This plate carries a vertical air cylinder along a horizontal rail. Datum: midway between its two rail blocks, at rail height, on their mounting faces.

- Blocks: centres at ±80 mm, each with four M5 threads, 36 apart along the rail and 32 in height.
- Belt clamp behind the plate: two M6 threads at ±75, 45.5 up.
- Cylinder in front, 110 wide, from 270 below to 115 up: four M6 screws at ±23, 160 below and 80 up.
- Vacuum unit in front: two M5 screws at −85, 105 and 155 below.
- A cable-chain plate, 6 thick with 2.75 high screw heads, lies on the top edge; M5 at 0 and ±80.
- End sensors, 18 in diameter, look at the plate's back 78 below; at each end of travel one stands 100 off centre.

A frame passes overhead 135 up. The belt pulls with up to 1,100 N; cylinder and load weigh about 10 kg. Keep it light. 12 a year.

This plate joins six neighbours, and all their holes but the top ones run straight through it. Laser-cut 6061-T6 plate suits that: 230 x 305 x 10 mm weighs 1.9 kg, where steel would weigh 5.5.

The thickness comes from the top edge, where three M5 threads run down into the plate. In 10 mm they keep 2.5 mm of metal on each side. It also gives the cylinder's M6 threads 10 mm of depth.

The width of 230 mm covers both rail blocks' screws. At the ends of travel the plate reaches 15 mm past the sensor's axis, so the whole 18 mm face sees metal.

The top edge is 115 mm up, level with the cylinder. With the chain plate and its screw heads that makes 124 mm, 11 below the frame overhead. The bottom edge is 190 mm below the rail, 30 mm under the cylinder's lower screws.

Block and clamp screws pass through clearance holes. Cylinder and vacuum unit screw into tapped ones, so no nuts are needed behind.

The model, in build123d:

```python
"""Gantry carriage."""

from build123d import *

X, Y, Z = Vector(1, 0, 0), Vector(0, 1, 0), Vector(0, 0, 1)
SIDES = (1, -1)


def corners(a, b):
    """The four corners of an a by b rectangle about the origin."""
    return [(i * a / 2, j * b / 2) for i in SIDES for j in SIDES]


CLEAR = {4: 4.5, 5: 5.5, 6: 6.6, 8: 9, 10: 11, 12: 13.5, 14: 15.5, 16: 17.5}  # ISO 273 clearance holes
BLOCK_HEIGHT = 30
BLOCK_TAPS = (5, [(x, y, BLOCK_HEIGHT) for x, y in corners(36, 32)], -Z, 8)
PULLEY_R = 31
BELT = 2
GUIDED_SCREW = 23
TRAVERSE_BLOCKS = 160
AXIS_Z = 1990
CARRIAGE, CARRIAGE_HALF, CARRIAGE_Z = 10, 115, (1800, 2105)
HEAD_LENGTH = 385
HEAD_SCREWS = (110, 350)
HEAD_Z = CARRIAGE_Z[1] - HEAD_LENGTH
TRAVERSE_CLAMP, TRAVERSE_CLAMP_SCREW, TOP_SCREW = (180, 68, 25), 75, 80
EJECTOR_PITCH = 50
GANTRY_EJECTOR = (-85, 1860)


def span(size):
    return size if isinstance(size, tuple) else (-size / 2, size / 2)


def rods(d, points, way, length, mode=Mode.ADD):
    with Locations(*(Plane(p, z_dir=way) for p in points)):
        Cylinder(d / 2, length, align=(Align.CENTER, Align.CENTER, Align.MIN), mode=mode)


def holes(d, points, way, depth):
    rods(d, points, way, depth, Mode.SUBTRACT)


def prism(sketch, axis, size, mode=Mode.ADD):
    """Extrudes a sketch drawn in (y, z), (x, z) or (x, y) along X, Y or Z."""
    start, end = span(size)
    plane = Plane.YZ if axis == X else Plane.XZ if axis == Y else Plane.XY
    extrude(Pos(axis * start) * plane.location * sketch, end - start, dir=axis, mode=mode)


def outline(points, radius=0):
    with BuildSketch() as sketch:
        with BuildLine():
            Polyline(*points, close=True)
        make_face()
        if radius:
            fillet(sketch.vertices(), radius)
    return sketch.sketch


def oblong(u, v, radius=0):
    (u0, u1), (v0, v1) = span(u), span(v)
    return outline([(u0, v0), (u1, v0), (u1, v1), (u0, v1)], radius)


with BuildPart() as piece:
    prism(oblong(2 * CARRIAGE_HALF, (CARRIAGE_Z[0] - AXIS_Z, CARRIAGE_Z[1] - AXIS_Z), 5), Y, (-CARRIAGE, 0))
    holes(CLEAR[5], [(s * TRAVERSE_BLOCKS / 2 + x, 0, z) for s in SIDES for x, z, _ in BLOCK_TAPS[1]], -Y, CARRIAGE)
    holes(CLEAR[6], [(s * TRAVERSE_CLAMP_SCREW, 0, PULLEY_R + BELT + TRAVERSE_CLAMP[2] / 2) for s in SIDES], -Y, CARRIAGE)
    holes(6, [(s * GUIDED_SCREW, 0, HEAD_Z + z - AXIS_Z) for s in SIDES for z in HEAD_SCREWS], -Y, CARRIAGE)
    holes(5, [(GANTRY_EJECTOR[0], 0, GANTRY_EJECTOR[1] - AXIS_Z + s * EJECTOR_PITCH / 2) for s in SIDES], -Y, CARRIAGE)
    holes(5, [(x, -CARRIAGE / 2, CARRIAGE_Z[1] - AXIS_Z) for x in (-TOP_SCREW, 0, TOP_SCREW)], -Z, 14)

result = piece.part
```
